- Eight lines, up to 13 mm thick, leave a robot's lower arm sideways through a window and must turn to run on up the arm. This part grips them before and after the turn.
- Datum: the window's centre on its pad, which is 100 mm square, with a 76 mm opening and four M6 threads on a 108 circle at 45°.
- Beside the pad: a cast boss, 58.6 mm across at the pad's level and 14 mm proud of the pad, its centre 78 mm below the datum and 37 mm to the side (the program's +x).
- Both grips are split glands that snap into 64 mm holes in 4 mm sheet; their flanges are 72 mm.
- In each gland three 13 mm cables lie 21 and 6 mm off the middle toward the inside of the turn, and 9 mm toward its outside. A 10 mm hose and a 9 mm cable lie 23 mm toward the outside.
- First gland: at the datum, facing outward.
- Second gland: facing up the arm, its centre 72 mm out from the pad, the lower side of its groove 68 mm up the arm.
- Load: 100 N of pull along the lines beyond the second gland, reversing.
- It moves with the arm, in oil mist. Quantity: 400 a year.

The two glands stand square to each other, so one sheet with one bend holds both. Laser-cut 4 mm S235 suits the glands' grooves. The bend's inside radius equals the thickness.

The foot is 96 mm wide and covers all four screws, with about 10 mm from hole centre to edge at the sides. It starts 45 mm below the window's centre and runs up to the leg. That end clears the cast boss by 3.7 mm, and 3.5 mm of metal stays outside the lower screw holes. A foot that started 48 mm below the centre would clear the boss by only 0.7 mm, less than such a casting may stray. The leg stands 116 mm high, which leaves 12 mm of metal beyond the second hole and 16 mm on either side.

Between the glands the bundle's middle turns on a radius of about 64 mm, but the innermost 13 mm cable on only 43 mm, or 3.3 diameters. Even in a bend that never moves it needs four, 52 mm, so with the lines as the brief lays them it is 9 mm too tight. The cables' designer is therefore asked to turn over all glands along these lines, so that the hose and the 9 mm cable lie inside: the thick cables then turn on 55 mm or more, and the hose on 41 mm, each over four diameters. This part's round holes take the glands either way.

The pull acts about 68 mm above the bend. On a section of 96 x 4 mm it causes some 27 MPa, low enough for a load that reverses with every stroke.

The model, in CadQuery:

```python
"""Arm bracket. Its foot lies on the arm's window, with z outward and -y up the arm."""

import cadquery as cq

CLEAR = {4: 4.5, 5: 5.5, 6: 6.6, 8: 9, 10: 11, 12: 13.5, 16: 17.5, 20: 22}

ARM_EXIT_Y = 226  # the pad by which the cables leave the arm
EXIT_SCREW_CIRCLE = 108
LOOP_Y = 298

# the arm's bracket: from the window to the end of its foot, 3.7 short of a cast boss, and to its leg; the leg's height
ANGLE_WIDE, ANGLE_FOOT, ANGLE_LEG, ANGLE_HIGH = 96, 45, 68, 116
ARM_GLAND_D = 64

t = 4

# a sheet bent to an inside radius of one thickness
strip = (
    cq.Workplane("YZ")
    .polyline([
        (ANGLE_FOOT, 0),
        (ANGLE_FOOT, t),
        (-ANGLE_LEG, t),
        (-ANGLE_LEG, ANGLE_HIGH),
        (-ANGLE_LEG - t, ANGLE_HIGH),
        (-ANGLE_LEG - t, 0),
    ])
    .close()
    .extrude(ANGLE_WIDE / 2, both=True)
    .edges(cq.selectors.NearestToPointSelector((0, -ANGLE_LEG - t, 0)))
    .fillet(2 * t)
    .edges(cq.selectors.NearestToPointSelector((0, -ANGLE_LEG, t)))
    .fillet(t)
)

window = cq.Workplane("XY").circle(ARM_GLAND_D / 2).extrude(t)
gland = (
    cq.Workplane("XZ", origin=(0, -ANGLE_LEG, LOOP_Y - ARM_EXIT_Y))
    .circle(ARM_GLAND_D / 2)
    .extrude(t)
)
screws = (
    cq.Workplane("XY")
    .polarArray(EXIT_SCREW_CIRCLE / 2, 45, 360, 4)
    .circle(CLEAR[6] / 2)
    .extrude(t)
)

result = strip.cut(window).cut(gland).cut(screws)
```
